At one end of a scanner's cross arm a motor turns a lead screw. Design the housing that joins screw, motor and beam.

Origin on the screw's axis, at the face toward the carriages; x runs into the housing.
- Beam, 45 x 20 mm, ending at x 55: top 33 mm below the axis, front face 9 mm forward, M5 threads halfway up that face at x 18 and 44.
- Two screw bearings, 19 x 6 mm, from x 0, clamped by the 0.5 mm high land of a plate with M3 screws 13 mm either side. Behind them a locknut, 13 mm across flats, goes in with the screw.
- Coupling, 19 mm, x 20 to 44; its clamp screws at x 24 and 40, 5 below the axis, are worked from behind.
- Motor can, 34 mm, x 48 to 82, with an O-ring at x 51 and a hole in its underside at x 70 for an M4 set screw.
- Rubber buffer, 8 mm: 22 forward, 16 below.
- Limit switch, 8 mm barrel, across at x 8, 26 below. A flag, 9 mm wide and 8 mm thick, 26.5 to 35.5 forward and level with the switch, runs up to 13 mm into the housing, past the switch's end.
- Thrust 130 N, peak 260. IP65 round the motor.

Everything hangs on one axis 33 mm above the beam, so I make a single block, 82 mm long, that sits over the beam like a saddle. Two M5 screws pull it on to the beam's front face.

The bearings sit in a 19 mm bore, 12 mm deep, against a shoulder 2 mm thick. The shoulder's hole is 16 mm, so the locknut, 15 mm over its corners, passes through already tightened. Even at 260 N the shoulder's shear is only about 260 / 119 = 2.2 MPa.

From the other end come a 30 mm room for nut and coupling, and the 34 mm seat for the can. The two ends are bored in separate set-ups, and the bellows coupling takes the small offset. Two holes from behind reach the clamp screws and are then plugged.

An M4 set screw at x 70, put in from below beyond the beam's end, keeps the can from turning or pulling out. The can's O-ring slides past this screw's hole on its way in, and a sharp edge or a thread's end in the bore could cut it. So the hole is countersunk from inside the bore, which ends the thread 0.5 mm below the surface, and the countersink's rim is polished round before anodising.

The flag gets a pocket 11 x 12 mm and 18 deep. The switch slides in up to a lip, and a set screw from below holds it.

Milled 6061, anodised: 60 a year carries no casting pattern.

The part in CadQuery (millimetres):

```python
"""Drive housing. x is as in the brief, but the screw's axis lies at y -85, z 51; forward is -y and up is +z."""

import math
import cadquery as cq

PX, NX, PY, NY, PZ, NZ = (1, 0, 0), (-1, 0, 0), (0, 1, 0), (0, -1, 0), (0, 0, 1), (0, 0, -1)
PITCH = {3: 0.5, 4: 0.7, 5: 0.8, 6: 1, 8: 1.25, 10: 1.5}
CLEAR = {3: 3.4, 4: 4.5, 5: 5.5, 6: 6.6, 8: 9}
CAP_BORE = {3: 6, 4: 7.5, 5: 9, 8: 14}
LEAD_IN = 0.5
FIXED_BEARING = (8, 19, 6, 11.5)
BEAM_REAR = -49
BEAM_FRONT = -94
BEAM_BOTTOM = -2
BEAM_TOP = 18
BEAM_MID_Z = (BEAM_BOTTOM + BEAM_TOP) / 2
SCREW_Y = -85
SCREW_Z = 51
DRIVE_L = 82
HOUSING_FRONT = -125
DRIVE_TOP = 73
DRIVE_SCREWS = (18, 44)
BUFFER_AT = (-107, 35)
BUFFER_D = 8
BUFFER_IN = 2
FLAG_ROOM, FLAG_ROOM_AT, FLAG_ROOM_DEEP = (11, 12, 3), (-116.5, 25), 18
SENSOR_X = 8
SENSOR_D = 8
SENSOR_LIP = 0.5
SENSOR_SCREW_Y = -100
RETAINER_SCREWS = (-13, 13)
SHOULDER_HOLE = 16
CAN_SEAT_D = 34
CAN_SEAT = 34
CAN_SET_SCREW = 70
COUPLING_X = 20
COUPLING_L = 24
ACCESS_PLUGS = [(COUPLING_X + x, -56, SCREW_Z - 5) for x in (4, COUPLING_L - 4)]  # a key reaches the coupling's screws here


def polar(r, angle, centre=(0, 0)):
    return centre[0] + r * math.cos(math.radians(angle)), centre[1] + r * math.sin(math.radians(angle))


def bearing_of(a, b):
    return math.degrees(math.atan2(b[1] - a[1], b[0] - a[0]))


def at(point, way=PZ):
    """A place whose z axis points along way."""
    return cq.Plane(origin=point, xDir=PY if abs(way[0]) == 1 else PX, normal=way).location


SCREW_AT = (SCREW_Y, SCREW_Z)


def band(circles):
    """The outline drawn anticlockwise round circles (y, z, r)."""
    runs = []
    for a, b in zip(circles, [*circles[1:], circles[0]]):
        heading = bearing_of(a, b) - math.degrees(math.asin((b[2] - a[2]) / math.dist(a[:2], b[:2])))
        runs.append((heading, polar(a[2], heading - 90, a), polar(b[2], heading - 90, b)))
    outline = cq.Workplane("YZ").moveTo(*runs[-1][2])
    for circle, before, after in zip(circles, [runs[-1], *runs], runs):
        turn = (after[0] - before[0]) % 360
        middle = polar(circle[2], before[0] + turn / 2 - 90, circle)
        outline = outline.threePointArc(middle, after[1]).lineTo(*after[2])
    return outline.close()


def sink(points, out, steps):
    """The cutter for a hole at each point of a face that looks along out; steps are (diameter, depth)."""
    profile = [(0, -steps[0][1]), *((d / 2, -depth) for d, depth in steps)]
    if steps[-1][0]:
        profile.append((0, -steps[-1][1]))
    cutter = cq.Workplane("XZ").polyline(profile).close().revolve(360, (0, 0, 0), (0, 1, 0)).val()
    return cq.Compound.makeCompound([cutter.moved(at(p, out)) for p in points])


def point_of(d):
    return d / 2 * math.tan(math.radians(20))


def bored(points, out, d, depth):
    return sink(points, out, [(d, 0), (d, depth)])


def seat(points, out, d, depth, lead=LEAD_IN):
    return sink(points, out, [(d + 2 * lead, 0), (d, lead), (d, depth)])


def tapped(points, out, d, depth):
    core, drilled = d - PITCH[d], depth + 3 * PITCH[d]
    return sink(points, out, [(d, 0), (d, depth), (core, depth), (core, drilled), (0, drilled + point_of(core))])


def counterbored(points, out, d, head, depth):
    return sink(points, out, [(CAP_BORE[d], 0), (CAP_BORE[d], head), (CLEAR[d], head), (CLEAR[d], depth)])


SENSOR_Y = FLAG_ROOM_AT[0] + FLAG_ROOM[0] / 2


def end_of_travel(body):
    """The buffer's seat, the room that a flag runs into, and the bore for its switch, which is pushed up to a lip and nipped from below."""
    length, width, corner = FLAG_ROOM
    flag_room = cq.Workplane("YZ").center(*FLAG_ROOM_AT).rect(length, width).extrude(FLAG_ROOM_DEEP).edges("|X").fillet(corner)
    lip = -SENSOR_Y - SENSOR_LIP
    return (
        body
        .cut(seat([(0, *BUFFER_AT)], NX, BUFFER_D + 0.1, BUFFER_IN, 0.3))
        .cut(flag_room)
        .cut(sink([(SENSOR_X, 0, FLAG_ROOM_AT[1])], PY, [(9.5, 0), (9.5, lip - 16), (SENSOR_D + 0.1, lip - 16), (SENSOR_D + 0.1, lip), (SENSOR_D - 1, lip), (SENSOR_D - 1, lip + 1)]))
        .cut(sink([(SENSOR_X, SENSOR_SCREW_Y, BEAM_BOTTOM)], NZ, [(CLEAR[4], 0), (CLEAR[4], 15), (3, 15), (3, FLAG_ROOM_AT[1] - BEAM_BOTTOM)]))
    )


outline = band([(HOUSING_FRONT + 2, BEAM_BOTTOM + 2, 2), (-41, BEAM_BOTTOM + 2, 2), (-62, 43, 12), (-82, DRIVE_TOP - 12, 12), (-102, DRIVE_TOP - 12, 12), (HOUSING_FRONT + 12, 46, 12)])
beam = (
    cq.Workplane("XY")
    .box(DRIVE_L, BEAM_REAR + 0.2 - BEAM_FRONT, BEAM_TOP - BEAM_BOTTOM, centered=False)
    .translate((0, BEAM_FRONT, BEAM_BOTTOM))
)

housing = (
    outline.extrude(DRIVE_L)
    .cut(beam)
    .cut(seat([(0, *SCREW_AT)], NX, FIXED_BEARING[1], 2 * FIXED_BEARING[2]))
    .cut(bored([(0, *SCREW_AT)], NX, SHOULDER_HOLE, 16))  # the locknut passes, already tight on the screw
    .cut(seat([(DRIVE_L, *SCREW_AT)], PX, CAN_SEAT_D, CAN_SEAT + 0.5, 1))  # bored from its own side: the bellows coupling takes the 0.05 that this costs
    .cut(bored([(DRIVE_L, *SCREW_AT)], PX, 30, DRIVE_L - 14))  # room for locknut and coupling
    .cut(tapped([(0, SCREW_Y + y, SCREW_Z) for y in RETAINER_SCREWS], NX, 3, 6.5))
)
housing = end_of_travel(housing)
housing = (
    housing
    .cut(counterbored([(x, HOUSING_FRONT, BEAM_MID_Z) for x in DRIVE_SCREWS], NY, 5, 13, BEAM_FRONT - HOUSING_FRONT))
    .cut(bored(ACCESS_PLUGS, PY, 6, 20))
    .cut(bored(ACCESS_PLUGS, NY, 7, 12))
    .cut(bored([(CAN_SET_SCREW, SCREW_Y, BEAM_TOP)], NZ, 4, 20))
    .cut(sink([(CAN_SET_SCREW, SCREW_Y, SCREW_Z - CAN_SEAT_D / 2 + 0.5)], PZ, [(6, 0), (0, 3)]))  # countersunk from inside the bore, rim polished round: the can's O-ring slides over it
)

result = housing
```
